The hinge-side upright of a cleanroom door leaf, 38.1 mm thick and 2118 mm high, joins the door's panels and glazing to three hinges. Measured from the leaf's foot and outer face, M5 hinge screws enter its edge at heights 169, 189 and 209, again at 1724, 1744 and 1764, and at 1974, 1994 and 2014, each three at depths of 10, 26 and 10 mm; they thread into 4.76 mm bars, 30 mm wide, fixed behind that edge. Caps of 1.52 mm sheet, each with a 3 mm vent for the welding, are welded into the upright's ends. When someone hauls on the fully open door, its closer can pull with 3.1 kN at height 2125. The leaf is wiped with isopropanol, and 600 uprights are needed a year.

A closed tube gives the leaf two flush faces, a straight edge for the hinges and, once its ends are capped and the caps' vents stopped with sealant after welding, no open cavity for dust. Standard stainless 304 box section, 76.2 × 38.1 × 1.5 mm, has the leaf's thickness already, so it is only sawn to 2118 mm and drilled.

The closer's pull acts 131 mm above the middle of the top hinge's screws. If the upright took it alone, across its thin direction, it would see 3100 × 131 = 406 N m on 4590 mm³, or 88 MPa. Welded to the panels, it sees less.

A 1.5 mm wall is too thin for M5 threads. The nine holes are therefore 5.5 mm clearance, through the hinge edge only, and the bars inside take the threads. The tube is 35.1 mm wide inside, so the 30 mm bars slide in from its ends. The 2 mm outer corners are easy to wipe.

The model, in build123d:

```python
"""Hinge stile. The origin is in the tube's middle, 1059 above the leaf's foot and 19.05 behind its outer face; y is up, the hinge edge is at +x and the outer face at +z."""

import math
from functools import cache
from build123d import *

CLEAR = {3: 3.4, 4: 4.5, 5: 5.5, 6: 6.6, 8: 9}  # ISO 273 medium
LEAF_BOTTOM = 29
LEAF_TOP = 2147
LEAF_T, STILE_W, STILE_R, TUBE_WALL = 38.1, 76.2, 2, 1.5
LEAF_Z = (LEAF_BOTTOM + LEAF_TOP) / 2
HINGE_OUT = 8
HINGE_Z = (185, 1740, 1990)
HINGE_SCREWS = [(18, 13), (34, 33), (18, 53)]
CUT = Mode.SUBTRACT


def span(size, middle=0):
    return middle - size / 2, middle + size / 2


def outline(plane, corners):
    """A closed sketch through (u, v) or (u, v, radius)."""
    points = [Vector(c[0], c[1]) for c in corners]
    turns = []
    for k, (point, corner) in enumerate(zip(points, corners)):
        radius = corner[2] if len(corner) > 2 else 0
        back, on = (points[k - 1] - point).normalized(), (points[(k + 1) % len(points)] - point).normalized()
        if radius:
            half = math.acos(back.dot(on)) / 2
            leg = radius / math.tan(half)
            turns.append([point + back * leg, point + (back + on).normalized() * (radius / math.sin(half) - radius), point + on * leg])
        else:
            turns.append([point])
    with BuildSketch(plane) as sketch:
        with BuildLine():
            for before, turn in zip(turns[-1:] + turns, turns):
                Line(before[-1], turn[0])
                if len(turn) > 1:
                    ThreePointArc(*turn)
        make_face()
    return sketch.sketch


def prism(sketch, axis, ends, mode=Mode.ADD):
    """Extrudes a sketch that lies on a main plane from one place on the axis to another."""
    way = Vector(*(float(axis == a) for a in "XYZ"))
    extrude(sketch.moved(Location(way * ends[0])), amount=ends[1] - ends[0], dir=way, mode=mode)


def bosses(axis, points, d, ends, mode=Mode.ADD):
    """Cylinders along an axis; the points give the two other coordinates in the order x, y, z."""
    k = "XYZ".index(axis)
    with Locations(*[(*p[:k], sum(ends) / 2, *p[k:]) for p in points]):
        Cylinder(d / 2, abs(ends[1] - ends[0]), rotation=[(0, 90, 0), (90, 0, 0), (0, 0, 0)][k], mode=mode)


def holes(axis, points, d, ends):
    bosses(axis, points, d, ends, CUT)


LEAF_H = LEAF_TOP - LEAF_BOTTOM
LEAF_HINGE_HOLES = [(z + rise - LEAF_Z, HINGE_OUT - y) for z in HINGE_Z for y, rise in HINGE_SCREWS]


def box_tube(width, deep, length, radius=0):
    """Box section along y, about its middle."""
    for inset, mode in ((0, Mode.ADD), (TUBE_WALL, CUT)):
        corners = [(i * (width / 2 - inset), j * (deep / 2 - inset), max(radius - inset, 0)) for i, j in ((-1, -1), (1, -1), (1, 1), (-1, 1))]
        prism(outline(Plane.XZ, corners), "Y", span(length), mode)


@cache
def make_hinge_stile():
    with BuildPart() as stile:
        box_tube(STILE_W, LEAF_T, LEAF_H, STILE_R)
        holes("X", [(y, z + LEAF_T / 2) for y, z in LEAF_HINGE_HOLES], CLEAR[5], (0, STILE_W))
    return stile.part


result = make_hinge_stile()
```
